Cover for the rear coil end of a fan motor's stator, where the supply leads are joined. Take the coil's rear face as zero; depths run rearward, away from the iron.

- Coil end: radii 15.8 to 29.2, reaching 14 mm forward to a flat insulating plate.
- Twelve slot wedges: their ends stand 1.7 mm rearward out of that plate, out to radius 30.0, and the skirt closes over them.
- Insulating guard round the central tube: 15.8 radius at its root, ending 2.5 mm deep.
- On the coil's face: a thermal switch, 7 x 12 x 4 mm, centred at radius 23.5 and 0°; three sleeved joints, 2.6 mm thick, at radii 21.5 to 27.5 near 180°.
- Three leads leave rearward at about -120° and must be tied down near -80°.
- Fixed behind it: a hub of radius 16.5 from 3.2 mm deep, and screw bosses from 6.7 mm deep on a 58 mm circle.
- Spinning round it: a ring of 33.3 mm bore radius.

The stator is varnished and baked after assembly, class F. Quantity: 20,000 a year.

Switch and joints need up to 4 mm behind the coil, but the hub leaves only 3.2 mm near the centre. So the cover is stepped: shallow round the guard, and a trough 4.5 mm deep from radius 19 to 30. With a 1.2 mm floor it ends 5.7 mm deep, 1 mm short of the screw bosses.

It is injection-moulded in flame-retardant PA6-GF30 with 1.2 mm walls throughout. The eye centres on the guard. The skirt reaches the insulating plate and flares by 1° for release; at radius 31.6 it stays 1.7 mm clear of the spinning ring. The varnish bonds the cover, so it needs no clips.

A curved window, 7 mm wide, lets the leads out between about -138° and -97°. At -78° two slots of 1.8 x 3.6 mm leave a 4 mm bridge for a cable tie, so a pull on the leads ends there and not at the joints.

The part in OpenSCAD (millimetres):

```openscad
// Lead cover. The rear winding cover: its trough shuts in the protector and the leads' joints.
// z = 0 is the coil's rear face and z points forward, to the iron, so depths are negative;
// angles run anticlockwise as seen from the iron.

$fn = 180;
eps = 0.01;

DRAFT = 2;
GUARD_R = 14.3;
GUARD_T = 1.5;
COIL_H = 14;
COVER_R = 30.1;
COVER_T = 1.2;
TROUGH_R = 19;  // the lead cover's room for the protector and the leads' joints
TROUGH_H = 4.5;
LEAD_AT = 24.5;  // where the leads leave the trough
WINDOW_W = 7;
WINDOW_ANGLE = -130;
WINDOW_ARC = 25;
TIE_ANGLE = -78;  // a cable tie then holds them to the cover
TIE_SLOT = [1.8, 3.6];
TIE_BRIDGE = 4;

function lean(height, angle = DRAFT) = height * tan(angle);

eye = GUARD_R + GUARD_T;
flare = lean(COIL_H + TROUGH_H, 1);
floor_z = -TROUGH_H - COVER_T;
slant = lean(TROUGH_H);

tight = COVER_T / 2;
wide = 1.5 * COVER_T;

// each point: x, y, fillet radius
outside = [
    [eye, -COVER_T, 0],
    [TROUGH_R - COVER_T, -COVER_T, tight],
    [TROUGH_R - COVER_T + slant, floor_z, wide],
    [COVER_R + COVER_T, floor_z, wide],
    [COVER_R + COVER_T + flare, COIL_H, 0]
];
inside = [
    [COVER_R + flare, COIL_H, 0],
    [COVER_R, -TROUGH_H, tight],
    [TROUGH_R + slant, -TROUGH_H, tight],
    [TROUGH_R, 0, wide],
    [eye, 0, 0]
];

function unit(v) = v / norm(v);
function xy(p) = [p[0], p[1]];

// the arc that rounds corner p, between its neighbours a and b
function fillet(a, p, b, r, steps = 16) =
    let (
        u = unit(a - p),
        v = unit(b - p),
        half = acos(u * v) / 2,
        centre = p + unit(u + v) * r / sin(half),
        start = p + u * r / tan(half) - centre,
        from = atan2(start[1], start[0]),
        turn = sign(u[1] * v[0] - u[0] * v[1]) * (180 - 2 * half)
    )
    [for (i = [0 : steps])
        let (t = from + turn * i / steps)
        centre + r * [cos(t), sin(t)]];

function rounded(points) =
    let (n = len(points))
    [for (i = [0 : n - 1])
        let (p = points[i])
        each p[2] == 0
            ? [xy(p)]
            : fillet(xy(points[(i + n - 1) % n]), xy(p), xy(points[(i + 1) % n]), p[2])];

module section() {
    polygon(rounded(concat(outside, inside)));
}

module slot_arc(r, start, arc, width, steps = 24) {
    function at(radius, i) =
        let (t = start + arc * i / steps) radius * [cos(t), sin(t)];
    polygon(concat(
        [for (i = [0 : steps]) at(r + width / 2, i)],
        [for (i = [steps : -1 : 0]) at(r - width / 2, i)]
    ));
    for (t = [start, start + arc])
        rotate(t) translate([r, 0]) circle(d = width);
}

module rounded_rectangle(size, r) {
    offset(r = r) square([size[0] - 2 * r, size[1] - 2 * r], center = true);
}

module cover() {
    difference() {
        rotate_extrude() section();
        translate([0, 0, floor_z - eps])
            linear_extrude(height = COVER_T + 2 * eps) {
                slot_arc(LEAD_AT, WINDOW_ANGLE, WINDOW_ARC, WINDOW_W);
                rotate(TIE_ANGLE)
                    for (side = [-1, 1])
                        translate([LEAD_AT + side * (TIE_BRIDGE + TIE_SLOT[0]) / 2, 0])
                            rounded_rectangle(TIE_SLOT, 0.5);
            }
    }
}

cover();
```
